Behind the open loading bay of a tube autosampler, this guard closes a window in the steel bulkhead (x 22 to 180 mm) from z 160 to about 300, yet lets a gripping hand through to a hot station, whose oven, at up to 400 °C, comes forward to y 53; x runs from the cabinet's left side, y back from its face, z up from the bench, and the bulkhead's front is at y 25. The hand's slide is 40 mm wide about x 78 and all of it passes between z 170 and 241, while its 6.35 mm tube rises to z 269; M4 nuts sit in the bulkhead at x 13.5 and 188.5, z 208 and 296, and two 9 mm bosses at x 13 and 200, z 180 must stay clear. A 13 mm hose bundle passes back to front at x 38, z 270 and must be held at x 102, y -18, z 321 against tugs of 10 N; 300 guards are needed a year.

The guard must block hands but not the mechanism, so the opening follows what passes. The gate is 46 mm wide, 3 mm clear of the slide on each side, and ends at z 245. Above it a 14 mm slot runs up to z 273 for the tube alone. The sheet alone doesn't block hands: the gate, 46 mm wide and 85 mm high, lets a flat hand through, and the oven comes within 28 mm of the sheet. So a powered shutter over gate and slot, with a drive and a control output of its own, is asked of the autosampler's designer, and the machine must not run without it. It slides 50 mm to the right behind the sheet, which clears the gate by 1 mm, and is open only while the gripping hand is in them. It is 52 mm wide from z 160 to 248, but only 20 mm from there to z 276, to clear the rim of the hoses' grommet, which reaches x 53.5. Its frame is screwed to the guard's back through two 4.5 mm holes at x 167, z 180 and 270, since the open shutter ends at x 154. A finger can still pass above or below the gripping hand, so a yellow hot-surface label, 25 mm high, is stuck on the guard's front, to the right of the gate. The shutter can close on such a finger, so its drive may push with no more than 75 N, the usual limit for a powered guard without a sensing edge.

Two-millimetre DC01 steel, laser cut and powder coated, needs no tooling at 300 a year. The sheet overlaps the window by 15 mm at each side, which leaves 0.5 mm to the right boss, and its lower left corner is cut away round the left one. A 25 mm hole takes a grommet for the hoses.

One bend makes a shelf, 34 mm wide and reaching to y -30, for the hose clip. A 10 N tug there bends it with 10 N x 41 mm / 22.7 mm³ = 18 MPa, which steel bears easily.

The model, in FreeCAD:

```python
"""Bay guard. Shuts the bulkhead's window behind the loading bay, but for the hand and its tube. Its shelf carries the clip of the arm's hoses."""

import math
import FreeCAD as App
import Part
from FreeCAD import Vector

RIGHT, FRONT, BACK, UP = Vector(1, 0, 0), Vector(0, -1, 0), Vector(0, 1, 0), Vector(0, 0, 1)
CLEAR = {3: 3.4, 4: 4.5, 5: 5.5, 6: 6.6}  # clearance holes
CLINCH = {3: (4.2, 6.3, 1.5), 4: (5.4, 7.9, 2), 5: (6.4, 8.7, 2), 6: (8.7, 11, 4)}  # self-clinching nuts: hole, body, height


def polar(centre, radius, angle):
    return centre[0] + radius * math.cos(math.radians(angle)), centre[1] + radius * math.sin(math.radians(angle))


FACE_D = 25  # depth of the front covers; the bulkhead stands behind them
SHEET, BEND_R = 2, 2  # chassis sheet, inner bend radius
WALL = 3
LOW_SEAM = 159
PIVOT = (78, -48)
ARM_IN = 60
REACH = 40
SEAL_ANGLE = 90
SEAL = polar(PIVOT, ARM_IN + REACH, SEAL_ANGLE)
GROMMET_HOLE = 25
GUARD_X0, GUARD_X1, GUARD_Z0, GUARD_TOP, GUARD_GROMMET = 7, 195, LOW_SEAM + 1, 312, (38, 270)
GUARD_GATE, GUARD_SLOT = (55, 101, 245), (14, 273)  # the hand's opening: left, right and top; the tube's slot: width and top
SHELF_X0, SHELF_X1, SHELF_Y = 78, 112, -30
LOOM_R = 24
P_CLIP_SCREW = 14

GUARD_Y = FACE_D - SHEET
LOOM_CLIP = (PIVOT[0] + LOOM_R, SHELF_Y + 12)
HOUSING_PINS = [(x, 180) for x in (13, 200)]
GUARD_SCREWS = [(x, z) for x in (GUARD_X0 + 6.5, GUARD_X1 - 6.5) for z in (208, 296)]
SHUTTER_SCREWS = [(167, z) for z in (180, 270)]  # for the frame of the powered shutter, which opens as far as x 154
LOOM_SCREW = (LOOM_CLIP[0] - P_CLIP_SCREW, LOOM_CLIP[1])

EDGE = BEND_R + SHEET  # what a bend takes from its web

(left, right, top), (slot_w, slot_top) = GUARD_GATE, GUARD_SLOT
notch = (HOUSING_PINS[0][0] + 7, HOUSING_PINS[0][1] + 10)  # round the arm housing's boss
outline = [
    (notch[0], GUARD_Z0), (left, GUARD_Z0), (left, top),
    (SEAL[0] - slot_w / 2, top), (SEAL[0] - slot_w / 2, slot_top),
    (SEAL[0] + slot_w / 2, slot_top), (SEAL[0] + slot_w / 2, top),
    (right, top), (right, GUARD_Z0), (GUARD_X1, GUARD_Z0),
    (GUARD_X1, GUARD_TOP - EDGE - SHEET), (GUARD_X0, GUARD_TOP - EDGE - SHEET),
    (GUARD_X0, notch[1]), notch,
]
points = [Vector(x, FACE_D, z) for x, z in outline]
web = Part.Face(Part.makePolygon(points + points[:1])).extrude(FRONT * SHEET)
web = web.makeFillet(WALL, [e for e in web.Edges if e.BoundBox.YLength > SHEET / 2])

# The shelf: a bend with its leg, and the tab that joins it to the web
bend_y, bend_z = FACE_D - EDGE, GUARD_TOP - EDGE
tab_z = bend_z - EDGE


def at(y, z):
    return Vector(SHELF_X0, y, z)


def on_bend(r):
    return at(*polar((bend_y, bend_z), r, 45))


shelf = Part.Face(Part.Wire([
    Part.LineSegment(at(FACE_D, tab_z), at(FACE_D, bend_z)).toShape(),
    Part.Arc(at(FACE_D, bend_z), on_bend(EDGE), at(bend_y, GUARD_TOP)).toShape(),
    Part.LineSegment(at(bend_y, GUARD_TOP), at(SHELF_Y, GUARD_TOP)).toShape(),
    Part.LineSegment(at(SHELF_Y, GUARD_TOP), at(SHELF_Y, GUARD_TOP - SHEET)).toShape(),
    Part.LineSegment(at(SHELF_Y, GUARD_TOP - SHEET), at(bend_y, GUARD_TOP - SHEET)).toShape(),
    Part.Arc(at(bend_y, GUARD_TOP - SHEET), on_bend(BEND_R), at(GUARD_Y, bend_z)).toShape(),
    Part.LineSegment(at(GUARD_Y, bend_z), at(GUARD_Y, tab_z)).toShape(),
    Part.LineSegment(at(GUARD_Y, tab_z), at(FACE_D, tab_z)).toShape(),
])).extrude(RIGHT * (SHELF_X1 - SHELF_X0))

guard = web.fuse(shelf).removeSplitter()

holes = [Part.makeCylinder(GROMMET_HOLE / 2, SHEET, Vector(GUARD_GROMMET[0], GUARD_Y, GUARD_GROMMET[1]), BACK)]
holes += [Part.makeCylinder(CLEAR[4] / 2, SHEET, Vector(x, GUARD_Y, z), BACK) for x, z in GUARD_SCREWS + SHUTTER_SCREWS]
holes.append(Part.makeCylinder(CLINCH[5][0] / 2, SHEET, Vector(*LOOM_SCREW, GUARD_TOP - SHEET), UP))

result = guard.cut(holes).removeSplitter()
Part.show(result)
```
